Customers bolt their own motor to our axis; this part carries it and encloses the coupling. Torque is 21.4 N m at most, and 300 are needed a year.

Datum: shaft axis at the pulley housing's side face, which is 77 mm long and 72 mm high, with the shaft at mid-height, 37 mm from the edge at the free end. The housing offers M5 threads 29 mm to each side, 14 up, and 14 mm to each side, 29 down. Its 47 mm bearing seat is open, and the bearing's outer ring, 2 mm inside, has to be held by this part.

The coupling is 40 mm in diameter and runs from 1 mm inside the face to 49 mm outside. Its clamp screws lie 12 mm off the shaft's axis: one at 7.5 mm, on the side away from the free end, tightened from above, and one at 40.5 mm, below the shaft, tightened from the axis's free end.

The motor has a 50 mm pilot, four M5 screws on a 70 mm circle on the diagonals, a shaft 30 to 35 mm long, and pilot and collar up to 7 mm high.

The length follows from the stack: the coupling ends at 49 mm and the motor's collar needs 7, so 57 mm leaves 1 mm between them. A 30 mm shaft still fills the whole hub.

I mill it from a 72 mm square block of 6061. One 50 mm bore serves as the motor's pilot seat and as the coupling's room, 5 mm clear all round, down to a 2 mm floor. A 46.95 mm spigot, 2 mm long, centres the part in the bearing seat and holds the outer ring. It is cut from the pilot's axis, so motor and shaft line up. A 42 mm hole through floor and spigot lets the hub in.

Long M5 screws pass down the walls, with their heads in counterbores 6 mm deep, 1 mm below the motor's face. Two 8 mm holes, one on top and one at the end, lead a key to the clamp screws. The uneven screw pattern keeps clear of them and fits only one way.

The model, in FreeCAD:

```python
"""Motor adapter. Standing on the face that meets the housing; -y is up on the module."""

import math
import FreeCAD as App
import Part
from FreeCAD import Vector

TAP_DRILL = {3: 2.5, 4: 3.3, 5: 4.2, 6: 5, 8: 6.8}
CLEAR = {3: 3.4, 4: 4.5, 5: 5.5, 6: 6.6}
CBORE = {4: 8, 5: 9.5, 6: 11}
RUN_OUT = 3  # drilled deeper than tapped
DRILL_POINT = 140
LEAD_IN, MOUTH = 0.5, 0.3  # chamfers of seats, and of tapped and reamed holes
TEETH_W = 34
FLANGE_T = 1.5
PULLEY_W = TEETH_W + 2 * FLANGE_T
HOUSING_W = 72
HOUSING_R = 3
DRIVE_BEARING = (20, 28.6, 47, 14)  # 6204: bore, inner ring, outside, width
COLLAR_L = 1.5
BEARING_Y = PULLEY_W / 2 + COLLAR_L
SPIGOT_D = 46.95
SPIGOT_BORE = 42
SPIGOT_L = HOUSING_W / 2 - BEARING_Y - DRIVE_BEARING[3]
SHAFT_Y1 = 52
ADAPTER_W, ADAPTER_L, ADAPTER_FLOOR, ADAPTER_SINK = 72, 57, 2, 6
ADAPTER_SCREWS = [(s * x, down) for s in (-1, 1) for x, down in ((29, -14), (14, 29))]  # clear of both key holes; it fits one way only
PILOT_D, MOTOR_PCD, MOTOR_THREAD = 50, 70, 12  # 60 mm servo and gearhead flange: shaft 14 x 30 to 35, pilot and collar to 7 high
HUB_L = 17
JAW_L = 16
COUPLING_Y = SHAFT_Y1 + JAW_L / 2
ACCESS_D, ACCESS_OFFSET = 8, 12  # for the key of the hubs' clamp screws; the module's hub from above
ACCESS_YS = [COUPLING_Y + s * (JAW_L + HUB_L) / 2 for s in (-1, 1)]  # the motor's hub from behind, a quarter turn on


def tan(degrees):
    return math.tan(math.radians(degrees))


def turned_by(point, degrees):
    c, s = math.cos(math.radians(degrees)), math.sin(math.radians(degrees))
    return point[0] * c - point[1] * s, point[0] * s + point[1] * c


def bolt_circle(pcd):
    return [turned_by((pcd / 2, 0), 45 + 90 * k) for k in range(4)]


def revolved(*profile):
    """A solid about z from (radius, z) corners."""
    points = [Vector(r, 0, z) for r, z in profile]
    face = Part.Face(Part.makePolygon(points + points[:1]))
    return face.revolve(Vector(0, 0, 0), Vector(0, 0, 1), 360)


def blind_hole(d, depth, drill):
    """The room of a tapped or reamed blind hole, downward from z = 0, with the drill's run-out and point."""
    end = depth + RUN_OUT
    return revolved((0, 0), (d / 2 + MOUTH, 0), (d / 2, -MOUTH), (d / 2, -depth), (drill / 2, -depth), (drill / 2, -end),
                    (0, -end - drill / 2 / tan(DRILL_POINT / 2)))


def tapped(size, depth):
    return blind_hole(size, depth, TAP_DRILL[size])


adapter = Part.makeBox(ADAPTER_W, ADAPTER_W, ADAPTER_L, Vector(-ADAPTER_W / 2, -ADAPTER_W / 2, 0))
adapter = adapter.makeFillet(HOUSING_R, [e for e in adapter.Edges if abs(e.CenterOfMass.z - ADAPTER_L / 2) < 0.01])

spigot = Part.makeCylinder(SPIGOT_D / 2, SPIGOT_L, Vector(0, 0, -SPIGOT_L))
spigot = spigot.makeChamfer(LEAD_IN, [e for e in spigot.Edges if e.CenterOfMass.z < -SPIGOT_L + 0.01])
adapter = adapter.fuse(spigot).removeSplitter()

holes = [
    Part.makeCylinder(PILOT_D / 2, ADAPTER_L - ADAPTER_FLOOR, Vector(0, 0, ADAPTER_FLOOR)),
    Part.makeCone(PILOT_D / 2, PILOT_D / 2 + LEAD_IN, LEAD_IN, Vector(0, 0, ADAPTER_L - LEAD_IN)),
    Part.makeCylinder(SPIGOT_BORE / 2, SPIGOT_L + ADAPTER_L, Vector(0, 0, -SPIGOT_L)),
]
for x, y in ADAPTER_SCREWS:
    holes.append(Part.makeCylinder(CLEAR[5] / 2, ADAPTER_L, Vector(x, y, 0)))
    holes.append(Part.makeCylinder(CBORE[5] / 2, ADAPTER_SINK, Vector(x, y, ADAPTER_L - ADAPTER_SINK)))
for x, y in bolt_circle(MOTOR_PCD):
    holes.append(tapped(5, MOTOR_THREAD).translated(Vector(x, y, ADAPTER_L)))

above, behind = (y - HOUSING_W / 2 for y in ACCESS_YS)
holes.append(Part.makeCylinder(ACCESS_D / 2, ADAPTER_W / 2, Vector(-ACCESS_OFFSET, -ADAPTER_W / 2, above), Vector(0, 1, 0)))
holes.append(Part.makeCylinder(ACCESS_D / 2, ADAPTER_W / 2, Vector(ADAPTER_W / 2, ACCESS_OFFSET, behind), Vector(-1, 0, 0)))

for hole in holes:
    adapter = adapter.cut(hole)

result = adapter.removeSplitter()
Part.show(result)
```
